We need the middle of an 80 mm hand-wound flywheel ball for a toy. It carries the gears, and the child grips it. Z is the rotor axis, z = 0 the mid-plane.

- Two domes, radius 40, meet it at z = ±6.3. Their lips are 37.93 in radius and 1.3 deep. Each takes three 2.6 × 8 tapping screws at radius 34, at 85°, 205° and 325°; the far side is turned 180° about Y. Each dome's tab, 43.4 wide, fills half the band at one end of X.
- A rod, 4.7 × 3.8, slides along X at y = 13 through a flanged guide at each end. Pull: 50 N.
- Two 2 × 12 gear pins start at z = −5.4: one at (13.4, 6.6), the other swinging 9° anticlockwise about it from (9.3, −9.0).
- Gears fill z = −1.9 to 4.8; a screwed lid sits at 5.3.
- An oil sponge, 4 × 12 and 3 high, centred at (8.7, −19.3), brushes the swinging gear. A 10.2 mm sponge seal round the rod sits at each guide's inner end.
- A 4.7 mm rotor sleeve turns on Z. Flywheels start at z = ±8.4.

Indoor use; 50,000 a year.

Grip, gear case and dome seats must stay in line, so they are one ABS moulding that opens along Z, parted on the band's crown.

The band is 12.6 mm wide and follows the domes' 40 mm radius. A 1.5 mm web in the mid-plane joins it to the gear case and to the screw bosses for both domes.

The case floor lies at z = −2.1, 0.2 mm under the rod, and two low walls guide the rod's sides. The pins drop into blind 2.2 mm seats. The moving pin's seat is a curved slot whose ends stop the 9° swing, so no separate stop is needed. Bosses round the seats carry the gears clear of the floor.

Below the floor the pin bosses end at z = −6.6, which leaves at least 1.8 mm to the flywheel. Notches at both ends of X take the tabs, and slots in the web behind them hold the rod guides' flanges. Three posts take the lid's screws.

The part in build123d (millimetres):

```python
"""Frame. The white band, with a web that carries the gear case."""

import math
from build123d import *

DRAFT = 1.0
FINE_DRAFT = 0.6
WALL = 1.5
RIB = 1.2
PLAY = 0.2  # twice what a moulded size scatters
SHELL_R, BAND_Z, BAND_BORE_R = 40, 6.3, 38
TAB_TIP = 20.6
TAB_ROOT = 21.7
SEAM = 0.12
SHELL_SCREW_R = 34
SHELL_SCREW_ANGLES = (85, 205, 325)
RACK_Y, GUIDE_D = 13, 4.9
DROP = (4.1, 0, 1.4, -5.8)  # radius and place of the teardrop's head, and of its tail
FLANGE_DROP, FLANGE_R, FLANGE_T = (4.5, 0.6, 2, -6.4), 37.75, 1.35
EYELET_PLAY = 0.1
TUBE_D, TUBE_END = 7.6, 29.5
SEAL_D = 10.2
POST_D = 5.4
PILOT_D = 2.05
SPIN_MODULE, INPUT_TEETH, PINION_TEETH, FLOAT_TEETH, ROTOR_TEETH = 0.8, 28, 12, 21, 11  # in the order of the drive
SHIFT = 0.3
RACK_MODULE, RACK_PINION_TEETH, RACK_SHIFT = 1, 10, 0.4  # coarser, as these teeth take the hand's whole pull
MESH_PLAY, THROW = 0.15, 9  # added to the centre distances; degrees that the floating gear swings out
RACK_PINION_R = RACK_MODULE * RACK_PINION_TEETH / 2
GEAR_FOOT = -1.7
GEAR_HUB_D = 4.6
INPUT_X = 13.4
GEAR_PIN_D = 2
GEAR_PIN_Z = -5.4
PIN_BOSS_D = 5
PIN_SEAT_D = GEAR_PIN_D + PLAY
RACK_T = 3.8
RACK_PITCH_LINE = -1
WEB_T, CASE_FLOOR, LID_Z, SHAFT_HOLE_D = 1.5, -RACK_T / 2 - PLAY, 5.3, 5.8
CASE_X, CASE_Y, CASE_CORNER_R = (-7, 25.9), (-19.5, 19.3), 11.5
TROUGH_END = CASE_X[1] + WALL
GUIDE_TOP, FRONT_GUIDE_END = 1.5, 6
LID_POSTS = (((INPUT_X, 26), 90), ((8, -28.5), 270), ((-13.7, -2), 180))
LID_POST_FOOT = -4.2
LID_POST_TOP = 2.8
WEB_HOLES, WEB_HOLE_D = ((-25, -2), (-13, -26), (-14, 26)), 10
SPONGE_SIZE, SPONGE_SQUEEZE, PEN_TOP = (4, 12, 3), 0.8, 0.5


def polar(radius, angle):
    return radius * math.cos(math.radians(angle)), radius * math.sin(math.radians(angle))


def lean(height, draft=DRAFT):
    """How far a drafted wall leans over its height."""
    return abs(height) * math.tan(math.radians(draft))


def on_ball(z, radius=SHELL_R):
    return math.sqrt(radius ** 2 - z ** 2), z


INPUT_AT = (INPUT_X, RACK_Y + RACK_PITCH_LINE - RACK_PINION_R - RACK_SHIFT * RACK_MODULE)
SWING_R = SPIN_MODULE * (INPUT_TEETH + PINION_TEETH) / 2 + MESH_PLAY
FLOAT_TO_ROTOR = SPIN_MODULE * (FLOAT_TEETH + ROTOR_TEETH) / 2 + MESH_PLAY
INPUT_TO_ROTOR = math.hypot(*INPUT_AT)
SWING_ANGLE = 180 + math.degrees(math.atan2(INPUT_AT[1], INPUT_AT[0]) + math.acos(
    (INPUT_TO_ROTOR ** 2 + SWING_R ** 2 - FLOAT_TO_ROTOR ** 2) / (2 * INPUT_TO_ROTOR * SWING_R)))
SEAT_SHIFT = math.degrees((PIN_SEAT_D - GEAR_PIN_D) / 2 / SWING_R)  # so that the floating gear's pin bears on its slot's ends
FLOAT_TIP_R = SPIN_MODULE * (FLOAT_TEETH / 2 + 1 - SHIFT)
SPONGE_AT = Location(INPUT_AT, SWING_ANGLE + THROW / 2) * Location((SWING_R + FLOAT_TIP_R - SPONGE_SQUEEZE + SPONGE_SIZE[0] / 2, 0))


def section(*points, plane=Plane.XZ):
    """A closed outline. Two numbers are a corner, and a third rounds it; four are an arc through the first pair to the second."""
    with BuildSketch(plane) as outline:
        with BuildLine():
            here = points[0]
            for point in (*points[1:], points[0]):
                there = point[2:] if len(point) == 4 else point[:2]
                if len(point) == 4:
                    ThreePointArc(here, point[:2], there)
                elif math.dist(here, there) > 1e-6:
                    Line(here, there)
                here = there
        make_face()
        for x, y, radius in (point for point in points if len(point) == 3):
            fillet(outline.vertices().sort_by_distance((x, y, 0))[0], radius)
    return outline.sketch


def peg(diameter, root, tip, draft=DRAFT):
    """A drafted post, or the pin that cores a hole: widest at its root."""
    return Solid.make_cone(diameter / 2, diameter / 2 - lean(tip - root, draft), abs(tip - root),
                           Plane((0, 0, root), x_dir=(1, 0, 0), z_dir=(0, 0, tip - root)))


def blade(root_width, root, tip_width, tip, plane, middle=0):
    """Section of a tapered strip, seen from its end."""
    return section((middle - root_width / 2, root), (middle + root_width / 2, root),
                   (middle + tip_width / 2, tip), (middle - tip_width / 2, tip), plane=plane)


def teardrop(drop, x, y=0, grow=0):
    """The eyelet's outline across the rack's axis, its tail towards -Y."""
    head_r, head_y, tail_r, tail_y = drop
    side = math.degrees(math.acos((head_r - tail_r) / (head_y - tail_y)))

    def at(radius, centre, angle):
        along, across = polar(radius + grow, angle)
        return y + centre - along, across

    return section(at(head_r, head_y, side), (*at(head_r, head_y, 180), *at(head_r, head_y, -side)), at(tail_r, tail_y, -side),
                   (*at(tail_r, tail_y, 0), *at(tail_r, tail_y, side)), plane=Plane.YZ.offset(x))


def tab_outline(gap=0):
    """The red tab, seen along the rack."""
    return blade(2 * (TAB_ROOT + gap), BAND_Z, 2 * (TAB_TIP + gap), 0, Plane.YZ)


def case_outline(wall, z, reach=TROUGH_END):
    """The gear case with the rack's trough and the sponge's bay, seen along the rotor: its room, or with a wall its outside."""
    with BuildSketch(Plane.XY.offset(z)) as outline:
        with Locations((sum(CASE_X) / 2, sum(CASE_Y) / 2)):
            Rectangle(CASE_X[1] - CASE_X[0] + 2 * wall, CASE_Y[1] - CASE_Y[0] + 2 * wall)
        fillet(outline.vertices().group_by(Axis.Y)[0], CASE_CORNER_R + wall)
        fillet(outline.vertices().group_by(Axis.Y)[-1], 0.6 + wall)
        with Locations((0, RACK_Y)):
            Rectangle(2 * reach, GUIDE_D + 2 * wall)
        with Locations(SPONGE_AT):
            RectangleRounded(SPONGE_SIZE[0] + 2 * wall, SPONGE_SIZE[1] + 2 * wall, 0.3 + wall / 3)
    return outline.sketch


def pin_seats(diameter, z):
    """A round seat for the input gear's pin, and for the floating gear's a slot that curves round it."""
    with BuildSketch(Plane.XY.offset(z)) as seats:
        with Locations(INPUT_AT):
            Circle(diameter / 2)
        with BuildLine(mode=Mode.PRIVATE) as path:
            CenterArc(INPUT_AT, SWING_R, SWING_ANGLE + SEAT_SHIFT, THROW - 2 * SEAT_SHIFT)
        SlotArc(path.edge(), diameter)
    return seats.sketch


underside, wall_top, seat_floor = CASE_FLOOR - WALL, LID_Z - PLAY, GEAR_PIN_Z
mouth = BAND_BORE_R + lean(BAND_Z - WEB_T / 2, FINE_DRAFT)
with BuildPart() as frame:
    revolve(section(on_ball(-BAND_Z), (SHELL_R, 0, *on_ball(BAND_Z)), (mouth + 0.2, BAND_Z), (mouth, BAND_Z - 0.3), (BAND_BORE_R, WEB_T / 2),
                    (0, WEB_T / 2), (0, -WEB_T / 2), (BAND_BORE_R, -WEB_T / 2), (mouth, 0.3 - BAND_Z), (mouth + 0.2, -BAND_Z)), Axis.Z)
    with BuildPart(mode=Mode.PRIVATE) as seats:
        # the notch for a shell's tab
        extrude(tab_outline(SEAM), -SHELL_R - 1)
        Cylinder(FLANGE_R, SHELL_R, mode=Mode.SUBTRACT)
        # the seat for an eyelet and its seal
        extrude(teardrop(DROP, -FLANGE_R + 4.5, RACK_Y, EYELET_PLAY), 10, dir=(-1, 0, 0))
        Cylinder(FLANGE_R - FLANGE_T, SHELL_R, mode=Mode.SUBTRACT)
        with BuildSketch():
            Circle(FLANGE_R + EYELET_PLAY)
            Circle(FLANGE_R - FLANGE_T - EYELET_PLAY, mode=Mode.SUBTRACT)
            head_r, head_y, tail_r, tail_y = FLANGE_DROP
            with Locations((-SHELL_R, RACK_Y + tail_y - tail_r - EYELET_PLAY)):
                Rectangle(SHELL_R, head_y + head_r - tail_y + tail_r + 2 * EYELET_PLAY, align=Align.MIN, mode=Mode.INTERSECT)
            with Locations((-TROUGH_END, RACK_Y)):
                Rectangle(TUBE_END - TROUGH_END + 0.3, SEAL_D + 0.4, align=(Align.MAX, Align.CENTER))
                Rectangle(SHELL_R, TUBE_D + 2 * EYELET_PLAY, align=(Align.MAX, Align.CENTER))
            Circle(FLANGE_R + EYELET_PLAY, mode=Mode.INTERSECT)
        extrude(amount=WEB_T / 2, both=True)
    with Locations(Rotation(0, 0, 0), Rotation(0, 180, 0)):
        add(seats.part, mode=Mode.SUBTRACT)
        # three screw bosses for each shell
        with Locations(*(polar(SHELL_SCREW_R, angle) for angle in SHELL_SCREW_ANGLES)):
            add(peg(POST_D + 0.1, WEB_T / 2, BAND_Z, FINE_DRAFT))
            add(peg(PILOT_D + 0.08, BAND_Z, -WEB_T / 2, FINE_DRAFT), mode=Mode.SUBTRACT)
    with Locations(*WEB_HOLES):
        Cylinder(WEB_HOLE_D / 2, WEB_T, mode=Mode.SUBTRACT)
    # gear case
    extrude(case_outline(WALL, 0), wall_top, taper=FINE_DRAFT)
    extrude(case_outline(WALL, 0), underside)
    extrude(case_outline(0, CASE_FLOOR, TROUGH_END + 1), wall_top - CASE_FLOOR, taper=-FINE_DRAFT, mode=Mode.SUBTRACT)
    for side, end in ((1, CASE_X[1] + 0.5), (-1, FRONT_GUIDE_END)):
        with BuildSketch(Plane.XY.offset(CASE_FLOOR)):
            with Locations((CASE_X[0] - 0.5, RACK_Y + side * (GUIDE_D + WALL) / 2)):
                Rectangle(end - CASE_X[0] + 0.5, WALL, align=(Align.MIN, Align.CENTER))
        extrude(amount=GUIDE_TOP - CASE_FLOOR, taper=FINE_DRAFT)
    with BuildSketch(Plane.XY.offset(CASE_FLOOR)):  # a pen for the oil sponge
        with Locations(SPONGE_AT):
            with GridLocations(1, SPONGE_SIZE[1] + RIB, 1, 2):
                Rectangle(SPONGE_SIZE[0] - SPONGE_SQUEEZE, RIB)
    extrude(amount=PEN_TOP - CASE_FLOOR, taper=FINE_DRAFT)
    extrude(pin_seats(PIN_BOSS_D, underside), seat_floor - RIB - underside, taper=FINE_DRAFT)
    extrude(pin_seats(GEAR_HUB_D, CASE_FLOOR), GEAR_FOOT - PLAY - CASE_FLOOR)
    extrude(pin_seats(PIN_SEAT_D, seat_floor), GEAR_FOOT - seat_floor, mode=Mode.SUBTRACT)
    extrude(pin_seats(PIN_SEAT_D + 0.6, GEAR_FOOT - PLAY), -0.29, taper=45, mode=Mode.SUBTRACT)
    Cylinder(SHAFT_HOLE_D / 2, SHELL_R, mode=Mode.SUBTRACT)
    with Locations(*(at for at, _ in LID_POSTS)):
        add(peg(POST_D, WEB_T / 2, LID_POST_TOP, FINE_DRAFT))
        add(peg(POST_D, -WEB_T / 2, LID_POST_FOOT, FINE_DRAFT))
        add(peg(PILOT_D + 0.08, LID_POST_TOP, LID_POST_FOOT, FINE_DRAFT), mode=Mode.SUBTRACT)

result = frame.part
```
